A table fan of up to 7 kg stands on four of these, which must grip a smooth table when a hand pushes the fan with 20 N, and must carry 35 N each when it rocks onto two. Each one fits a 6 mm hole in a 2.5 mm steel plate, holds the plate's underside 3.8 mm above the table, and has 20 mm of free height above the plate and a 25 mm circle below it. The fan is used in dry rooms, the feet go in by hand from below, and 120,000 are needed a year.

The foot has to grip, carry 35 N and go in by hand. Rubber does all three, so it is one piece of EPDM, compression moulded.

The pad is 20 mm across at the plate and 3.8 mm thick, which sets the plate's height. It tapers to 18 mm and has a 1 mm round at the table. A shallow recess leaves a ring from 13 to 16.5 mm across in contact: 35 N on 81 mm² is 0.4 MPa, which is light for rubber.

A 6 mm stem fills the hole. Above the plate it widens to a 7.6 mm barb, 0.8 mm over the hole all round, with a tapered nose that leads it in. A blind bore of about 2.5 mm runs up past the barb's widest part, so that the barb can squeeze inward as it passes the plate. The same bore takes a blunt pin to push with.

CAD program (FreeCAD, mm):

```python
"""Foot."""

import FreeCAD as App
import Part
from FreeCAD import Vector

SHELL_T = 0.8
BASE_RIM = 3
PLATE_T, FOOT_D, FOOT_H, FOOT_HOLE = 2.5, 20, BASE_RIM + SHELL_T, 6
PLATE_LOW = FOOT_H + PLATE_T

base = Part.makeCone(FOOT_D / 2 - 1, FOOT_D / 2, FOOT_H)
base = base.makeFillet(1, [e for e in base.Edges if e.CenterOfMass.z < 0.001])
neck = Part.makeCylinder(FOOT_HOLE / 2, PLATE_T, Vector(0, 0, FOOT_H))
barb = Part.makeCone(FOOT_HOLE / 2 + 0.8, FOOT_HOLE / 2 - 0.5, 4, Vector(0, 0, PLATE_LOW))
foot = base.fuse(neck).fuse(barb)

recess = Part.makeCone(6.5, 6, FOOT_H - 2.5)
bore = Part.makeCone(1.3, 1.1, PLATE_LOW + 2)

result = foot.cut(recess).cut(bore)
Part.show(result)
```
